Two of these a quadcopter, 800 a year, hold its landing legs under the hull at 20° from upright, and a skid that catches puts 34 N m about the crosswise axis into each. The leg is a 25 mm carbon tube whose top end has two notches, 3.05 mm wide and about 4.5 mm deep, opposite each other and 4 mm inboard of its middle; it must come out with hand tools, return to the same heading, and leave a way up its middle for a lead. Four M4 screws come down through the hull, square to its face, at 7 mm to each side and 19 mm fore and aft of the tube's axis, and project 6.5 mm; all of it stands in rain.

The tube slides 29 mm into a 25.1 mm bore and stops on a shoulder; a 21 mm hole goes on through the head for the lead. The sleeve is 30 mm outside. A 1.5 mm slit and two M3 screws in ears on its inboard side close it on the tube, so the leg comes out with one key.

Two 3 mm holes across the bore take pressed dowels, which enter the tube's notches. They lie 4 mm off the middle, so the tube goes in one way only and keeps its heading.

The head spreads to 48 mm fore and aft and is cut at 20° to bear flat on the hull. Its M4 threads, 9 mm deep, take all of each screw. The 34 N m pulls on a pair 38 mm from the other: 34,000 / 38 / 2 = 450 N a screw.

It is milled from aluminium 6061-T6, as its faces lie on several sides and one is tilted.

The part in FreeCAD (millimetres):

```python
"""Leg socket."""

import math
import FreeCAD as App
import Part
from FreeCAD import Vector

TUBE_D = 25
M3_CLEAR = 3.4
LEG_ANGLE = 20
LEG_SOCKET_L, LEG_SOCKET_D, LEG_DEPTH, LEG_HEAD_Z, LEG_HEAD = 37, 30, 29, 23, [(13, -24), (16, 0), (13, 24)]
LEG_BORE = TUBE_D + 0.1  # takes the 25 mm carbon tube, which is bought to 0.05 either way; the slit clamp closes it
LEG_SCREW_X, LEG_SCREW_Y, LEG_TAP = 7, 19, (9, 11)
KEY_AT = (-4, 26.5)
KEY_PIN = (3, 14)
KEY_HOLE = KEY_PIN[0] - 0.02  # a press fit, which alone keeps the keys in
EAR_X, EAR_W, EAR_R, EAR_SCREW_X, EAR_SCREW_Z, SLIT_W, SLIT_SAW = -22.5, 12, 3.5, -19, (4, 15), 1.5, 40
Y = Vector(0, 1, 0)


def whole(half):
    return [*half, *[(-p[0], *p[1:]) for p in reversed(half)]]


def upright(solid):
    return [e for e in solid.Edges if e.BoundBox.ZLength > 1 and e.BoundBox.XLength < 0.01 and e.BoundBox.YLength < 0.01]


LEG_TAPS = [(i * LEG_SCREW_X, j * LEG_SCREW_Y) for i in (-1, 1) for j in (-1, 1)]
LEG_FACE = App.Placement(Vector(0, 0, LEG_SOCKET_L), App.Rotation(Y, LEG_ANGLE))  # bears under the chassis
SLIT_AT = (-TUBE_D / 2 + 1 - SLIT_SAW / 2, EAR_SCREW_Z[1])  # where the slitting saw stops


def make_sleeve():
    ear = Part.makeBox(-EAR_X, EAR_W, LEG_HEAD_Z, Vector(EAR_X, -EAR_W / 2, 0))
    ear = ear.makeFillet(1, [e for e in upright(ear) if e.CenterOfMass.x < EAR_X + 1])
    sleeve = Part.makeCylinder(LEG_SOCKET_D / 2, LEG_HEAD_Z).fuse(ear).removeSplitter()
    # where the ear meets the round sleeve
    root_x = -math.sqrt((LEG_SOCKET_D / 2) ** 2 - (EAR_W / 2) ** 2)
    roots = [e for e in upright(sleeve)
             if abs(e.CenterOfMass.x - root_x) < 0.01 and abs(abs(e.CenterOfMass.y) - EAR_W / 2) < 0.01]
    return sleeve.makeFillet(4.2, roots)


def make_side():
    side = Part.makeBox(50, 2 * LEG_SOCKET_D, 60, Vector(EAR_X, -LEG_SOCKET_D, 0))
    return side.makeFillet(EAR_R, [e for e in side.Edges
                                   if abs(e.CenterOfMass.x - EAR_X) < 0.01 and abs(e.CenterOfMass.z) < 0.01])


def make_head():
    points = [Vector(x, y, LEG_HEAD_Z) for x, y in whole(LEG_HEAD)]
    head = Part.Face(Part.makePolygon([*points, points[0]])).extrude(Vector(0, 0, 25))
    return head.makeFillet(4, upright(head))


def make_leg_socket():
    part = make_sleeve().common(make_side())
    part = part.fuse(make_head()).removeSplitter()
    above = Part.makeBox(100, 100, 50, Vector(-50, -50, 0))
    part = part.cut(above.transformed(LEG_FACE.toMatrix()))

    # 25 mm carbon tube
    part = part.cut(Part.makeCylinder(LEG_BORE / 2, LEG_DEPTH))
    part = part.cut(Part.makeCone(LEG_BORE / 2 + 0.5, LEG_BORE / 2, 0.5))
    part = part.cut(Part.makeCylinder(TUBE_D / 2 - 2, 50))

    part = part.cut(Part.makeCylinder(SLIT_SAW / 2, SLIT_W, Vector(SLIT_AT[0], -SLIT_W / 2, SLIT_AT[1]), Y))
    part = part.cut(Part.makeBox(SLIT_AT[0] + SLIT_SAW / 2 - EAR_X, SLIT_W, SLIT_AT[1], Vector(EAR_X, -SLIT_W / 2, 0)))
    for z in EAR_SCREW_Z:
        part = part.cut(Part.makeCylinder(M3_CLEAR / 2, EAR_W, Vector(EAR_SCREW_X, 0, z), -Y))
        part = part.cut(Part.makeCylinder(3 / 2, EAR_W, Vector(EAR_SCREW_X, 0, z), Y))
    part = part.cut(Part.makeCylinder(KEY_HOLE / 2, 2 * LEG_SOCKET_D, Vector(KEY_AT[0], -LEG_SOCKET_D, KEY_AT[1]), Y))
    for x, y in LEG_TAPS:
        for d, depth in zip((4, 3.3), LEG_TAP):
            hole = Part.makeCylinder(d / 2, depth, Vector(x, y, -depth))
            part = part.cut(hole.transformed(LEG_FACE.toMatrix()))
    return part.removeSplitter()


result = make_leg_socket()
Part.show(result)
```
